Hoses and cables cross to a moving mast in a folding pair of sheet troughs. You are designing the pin of the elbow between them.

The outer trough is 100 mm wide over its two 4 mm walls, which have 16.00 mm holes. The inner trough is 90 mm wide, also with 4 mm walls, and its holes are 16.3. It sits between the outer walls with 1 mm to spare each side. Measure everything from one outer face.

The elbow carries at most 300 N and swings slowly each time the mast runs out or back. Foundry dust gets everywhere, so do not rely on grease. The pin must not work its way out, nor wear the outer trough. It must also come out with hand tools and a press. 24 a year.

The load is trivial: 300 N on two 4 mm walls is 300 / (2 × 4 × 16) = 2.3 MPa. Wear matters more. If the pin could turn in all four walls, the outer holes would grow too.

So it is 16.04 mm in diameter, a press fit in the outer trough's 16.00 holes. All movement then takes place in the inner trough, whose 16.3 mm holes leave room for dust.

A clip at each end guards against creeping. The grooves are 12 mm in diameter and 1.35 wide for standard E-clips, 100.5 mm apart inside, which leaves 0.5 mm over the 100 mm trough. Beyond each groove 4 mm of pin remain, with a 1 mm chamfer to start the press fit. The overall length is 111.2 mm.

It is turned from C45 bar in one setting, since drawn 16 mm bar would come out under size for the press fit.

The part in CadQuery (millimetres):

```python
"""Elbow pin."""

import cadquery as cq

LINK_2_W = 90
LINK_T = 4
PIN_D = 16
LINK_1_W = LINK_2_W + 2 * LINK_T + 2
ELBOW_PIN_D = PIN_D + 0.04  # pressed into the outer trough
CLIP_D = 12
CLIP_GROOVE = 1.35
PIN_END = 4

grip = LINK_1_W + 0.5
d = ELBOW_PIN_D
end = CLIP_GROOVE + PIN_END

pin = (
    cq.Workplane("XY", origin=(0, 0, -grip - end))
    .circle(d / 2)
    .extrude(grip + 2 * end)
    .faces("<Z or >Z")
    .edges()
    .chamfer(1)
)

groove = cq.Workplane("XY").circle(d / 2 + 1).circle(CLIP_D / 2).extrude(CLIP_GROOVE)

result = pin.cut(groove).cut(groove.translate((0, 0, -grip - CLIP_GROOVE)))
```
